Pivot for a snap-together walking toy: one flat piece must swing freely on another, and this part joins the two.

Distances are from the front face of the moving piece, going in:
- Moving piece: 5.2 mm thick, 3.2 mm hole, which may be widened to 4.2 mm at the front or at the back.
- Gap: 0.3 mm.
- Carrier: from 5.5 to 10.7 mm, 3.2 mm hole, widened to 4.2 mm from 9.0 mm to its back. Other pieces sweep past that back, so nothing may stand out of it.
- The part stays with the carrier while the moving piece turns, about 32 times a minute, with up to 2.6 N across it.
- A child pushes it in from the front and later pulls it out, by hand.
- Both pieces are ABS, unlubricated.
- 1.6 million a year.

Free in one piece and held in the other means two diameters: 3.0 mm where the moving piece turns, and 3.15 mm in the carrier's hole.

The far end is an oval bulb, 3.8 x 3.1 mm, split by a 0.9 mm slit. Each half closes by 0.3 mm to pass the hole, then opens in the carrier's wide back. The slit runs 6.1 mm deep, which keeps the strain near 1.5 x 1.1 x 0.3 / 5.4² = 1.7%. The bulb's back slopes at 45 degrees, so a pull of an estimated 10 to 15 N frees it.

From head to bulb is 9.2 mm, against 9.0 mm of pieces and gap, which leaves 0.2 mm of end play while the gap stays open. But nothing on the pin keeps the gap: a push on the head can close it, and the carrier's back then lies only 10.4 mm from the head. A 1.5 mm bulb would reach 10.7 mm and stand out by 0.3 mm, where nothing may. So the bulb is 1.1 mm long, and its tip, 10.3 mm from the head, stays 0.1 mm inside even then. In that length its front slopes at 45 degrees too, so it takes about as hard a push to go in as a pull to come out.

The head, 4.9 mm across and 4.2 mm tall, covers the 4.2 mm mouth and gives fingers something to pull. Acetal springs back and runs dry on ABS. It is injection moulded.

The part in build123d (millimetres):

```python
"""Head pin. z = 0 is the underside of its head, which meets the moving piece's front face; the pin goes in along -z."""

import math
from build123d import *

THICK = 5.2  # the moving piece, and the carrier
PLAY = 0.3  # between pieces that pass each other
HOLE = 3.2
SNUG = 3.15  # a pin where it is snapped in
JOURNAL = 3.0  # a pin or axle where it runs
MOUTH_DEPTH = 1.7
PIN_HEAD_D, PIN_HEAD_LENGTH, PIN_HEAD_FLATS = 4.9, 4.2, 4.5
SPACER = THICK + PLAY
CATCH, BARB_LENGTH = 0.3, 1.1  # a barb stands CATCH beyond its hole's rim, and ends inside the carrier even when PLAY is closed
LATCH = 0.2  # end play behind a barb
SLIT = 0.9
SLIT_DEPTH = 6.1
CUT = Mode.SUBTRACT


def profile(points, plane=Plane.XY):
    """A closed outline through the points, on a plane."""
    turning = sum(a[0] * b[1] - b[0] * a[1] for a, b in zip(points, points[1:] + points[:1]))
    with BuildSketch(plane) as outline:
        Polygon(*(points if turning > 0 else points[::-1]), align=None)
    return outline.sketch


def box_outline(x0, x1, y0, y1, plane=Plane.XY):
    return profile([(x0, y0), (x1, y0), (x1, y1), (x0, y1)], plane)


def level(z):
    return Plane.XY.offset(z)


def top_outline(part):
    return part.faces().sort_by(Axis.Z)[-1].outer_wire().edges()


def flats(across, start, end):
    """Two grip flats on a pin's head or collar."""
    for side in (-1, 1):
        extrude(box_outline(-across, across, side * across / 2, side * across, level(start)), end - start, mode=CUT)


def slit(tip, depth, width=SLIT):
    with BuildSketch(Plane.XZ) as cut:
        with Locations((0, tip)):
            SlotOverall(2 * depth, width, rotation=90)
    return cut.sketch


def split_tip(shoulder, hole=HOLE, depth=SLIT_DEPTH, width=SLIT):
    """An oval bulb, which passes its hole when the slit closes by CATCH a side. Its back slopes at 45 degrees, so that a pull of 10 to 15 N frees it."""
    way, rim = math.copysign(1, shoulder), hole / 2
    outline = [(0, -0.1), (rim - 0.1, -0.1), (rim + CATCH + 0.1, CATCH + 0.1), (rim - 0.1, BARB_LENGTH - 0.2), (rim - 0.4, BARB_LENGTH), (0, BARB_LENGTH)]
    with BuildPart(mode=Mode.PRIVATE) as bulb:
        revolve(profile([(radius, shoulder + way * z) for radius, z in outline], Plane.XZ), Axis.Z)
        with BuildSketch(level(shoulder)):
            SlotOverall(hole + 2 * CATCH, hole - 0.1)
        extrude(amount=2 * BARB_LENGTH, both=True, mode=Mode.INTERSECT)
    add(bulb.part)
    extrude(slit(shoulder + way * BARB_LENGTH, depth, width), hole, both=True, mode=CUT)


PIVOT_GRIP = THICK + SPACER - MOUTH_DEPTH + LATCH  # from a head pin's head to its barb

radius = PIN_HEAD_D / 2
with BuildPart() as pin:
    revolve(profile([(0, -PIVOT_GRIP), (SNUG / 2, -PIVOT_GRIP), (SNUG / 2, -SPACER - 0.2), (JOURNAL / 2, -SPACER), (JOURNAL / 2, 0),
                     (radius, 0), (radius, PIN_HEAD_LENGTH), (0, PIN_HEAD_LENGTH)], Plane.XZ), Axis.Z)
    fillet(top_outline(pin), 0.5)
    flats(PIN_HEAD_FLATS, 0, 1.6)
    split_tip(-PIVOT_GRIP)

result = pin.part
```
